This gear takes the drive from a 30-tooth gear, module 1.25, to a small vertical shaft beside it in a robot's steered wheel. The axes are 30 mm apart, and the shaft must turn 30/18 times as fast as the driving gear.

Measure heights from the top of the shaft's upper bearing. The shaft stands 7.5 mm above it, ground to 7.02 mm. The driving gear's teeth lie from 0.5 to 7.5 mm. The bearing's inner ring is 12.2 mm across; its fixed outer ring, with a 25 mm flange, ends at the same height and must not be touched. A larger gear turns 12.5 mm up.

Torque is 1.35 N m, with peaks of 2.7 N m, at up to 3,300 rpm and in both directions. We need four a year.

The ratio and the 30 mm centre distance leave 18 teeth of module 1.25, 25 mm over the tips.

At the 11.25 mm pitch radius, 2.7 N m is 240 N. On 7 mm of face that bends the teeth at about 90 MPa. Strength is easy, but the load reverses at speed on small teeth, so wear decides: 42CrMo4, turned, hobbed and hardened.

No key is needed. The bore is ground to 7.00 mm, and the 0.02 mm interference on the shaft carries the torque with a wide margin. Small lead-ins at both ends of the bore help it start straight.

A boss 11 mm across and 0.5 mm high stands under the teeth. It rests on the bearing's inner ring alone and holds the 25 mm toothed body clear of the fixed flange. The top is flat and level with the mating gear.

The model, in build123d:

```python
"""Bevel shaft gear, its axis on z. Heights are from the ground under the robot: the top of the shaft's upper bearing lies at z = 131.5."""

import math
from build123d import *

def polar(r, angle, at=(0, 0)):
    return at[0] + r * math.cos(math.radians(angle)), at[1] + r * math.sin(math.radians(angle))


EDGE = 0.4
MODULE = 1.25  # of this gear and the one that drives it
COLUMN_TEETH = (30, 18)
STEER_GEAR_TOP = 130
COLUMN_GEAR_Z = 132
BEVEL_FLANGE = 1.5
PLANET_Z = STEER_GEAR_TOP + BEVEL_FLANGE
PLANET_STEPS = [(11, PLANET_Z, COLUMN_GEAR_Z), ((COLUMN_TEETH[1] + 2) * MODULE, COLUMN_GEAR_Z, COLUMN_GEAR_Z + 7)], [(7, PLANET_Z, COLUMN_GEAR_Z + 7)]


def rounded(corners):
    """A polygon of (x, y, corner radius)."""
    points, edges, ends = [Vector(c[0], c[1]) for c in corners], [], []
    for k, corner in enumerate(corners):
        p, r = points[k], corner[2] if len(corner) > 2 else 0
        a, b = (points[k - 1] - p).normalized(), (points[(k + 1) % len(points)] - p).normalized()
        half = math.radians(a.get_angle(b)) / 2
        ends.append((p + a * (r / math.tan(half)), p + (a + b).normalized() * (r / math.sin(half) - r), p + b * (r / math.tan(half))) if r else (p, p, p))
    for (start, middle, end), following in zip(ends, ends[1:] + ends[:1]):
        if (start - end).length > 1e-6:
            edges.append(Edge.make_three_point_arc(start, middle, end))
        if (end - following[0]).length > 1e-6:
            edges.append(Edge.make_line(end, following[0]))
    return Face(Wire(edges))


def disc(d, at=(0, 0)):
    return Face(Wire.make_circle(d / 2, Plane(origin=at)))


def flank_angle(teeth, module, r, backlash):
    """Half the angle that a 20 degree involute tooth takes at radius r."""
    involute, base = (lambda a: math.tan(a) - a), teeth * module / 2 * math.cos(math.radians(20))
    return math.degrees((math.pi / 2 - backlash / module) / teeth + involute(math.radians(20)) - involute(math.acos(base / max(r, base))))


def gear(teeth, module=MODULE, backlash=0.1):
    """A spur gear's outline, with a tooth on +x."""
    tip, root = (teeth / 2 + 1) * module, (teeth / 2 - 1.25) * module
    start = max(root, teeth * module / 2 * math.cos(math.radians(20)))
    flank, edges = [(r, flank_angle(teeth, module, r, backlash)) for r in (start, 0.55 * start + 0.45 * tip, tip)], []
    for k in range(teeth):
        a, step, foot = 360 * k / teeth, 360 / teeth, flank[0][1]
        rise, fall = [polar(r, a - h) for r, h in flank], [polar(r, a + h) for r, h in flank[::-1]]
        edges += [Edge.make_three_point_arc(*rise), Edge.make_line(rise[2], fall[0]), Edge.make_three_point_arc(*fall), Edge.make_line(polar(root, a + foot), polar(root, a + step - foot))]
        if start > root:
            edges += [Edge.make_line(polar(root, a - foot), rise[0]), Edge.make_line(fall[2], polar(root, a + foot))]
    return Face(Wire(edges))


def slab(faces, z0, z1, mode=Mode.ADD, on=Plane.XY):
    """Extrudes a sketch from z0 to z1."""
    faces = faces if isinstance(faces, list) else [faces]
    extrude([on.offset(z0) * face for face in faces], amount=z1 - z0, dir=on.z_dir, mode=mode)


def pocket(faces, z0, z1, on=Plane.XY):
    slab(faces, z0, z1, Mode.SUBTRACT, on)


def spin(profile, mode=Mode.ADD, on=Plane.XY, arc=360):
    """Revolves a profile of (r, z) or (r, z, corner radius)."""
    section = Plane(on.origin, x_dir=on.x_dir, z_dir=-on.y_dir)
    revolve(section * rounded(profile), Axis(on.origin, on.z_dir), arc, mode=mode)


def contour(steps, way=1):
    """A stepped outside (way 1) or bore (way -1) as (r, z), with a lead-in on each edge that stands out."""
    points = []
    for k, (d, z0, z1) in enumerate(steps):
        rises = [way * (d - steps[j][0]) / 2 if 0 <= j < len(steps) else 1 for j in (k - 1, k + 1)]
        c0, c1 = [EDGE if rise > EDGE + 0.05 and z1 - z0 > 1.5 else 0 for rise in rises]
        points += [(d / 2 - way * c0, z0), (d / 2, z0 + c0), (d / 2, z1 - c1), (d / 2 - way * c1, z1)]
    return [p for k, p in enumerate(points) if not k or p != points[k - 1]]


def turned(steps):
    outside, bore = steps
    z0, z1 = outside[0][1], outside[-1][2]
    spin([(0, z0), *contour(outside), (0, z1)])
    if bore:
        spin([(0, bore[0][1]), *(contour(bore, -1) if bore[0][1] == z0 else [(bore[0][0] / 2, z) for z in bore[0][1:]]), (0, z1)], Mode.SUBTRACT)


def hobbed(teeth, z0, z1, module=MODULE):
    """Cuts the gaps of a spur gear."""
    pocket(Face(disc((teeth + 4) * module).outer_wire(), [gear(teeth, module).outer_wire()]), z0, z1)


def toothed_step(steps):
    """The widest step of a gear's blank."""
    return max(steps[0])[1:]


with BuildPart() as wheel:
    turned(PLANET_STEPS)
    hobbed(COLUMN_TEETH[1], *toothed_step(PLANET_STEPS))

result = wheel.part
```
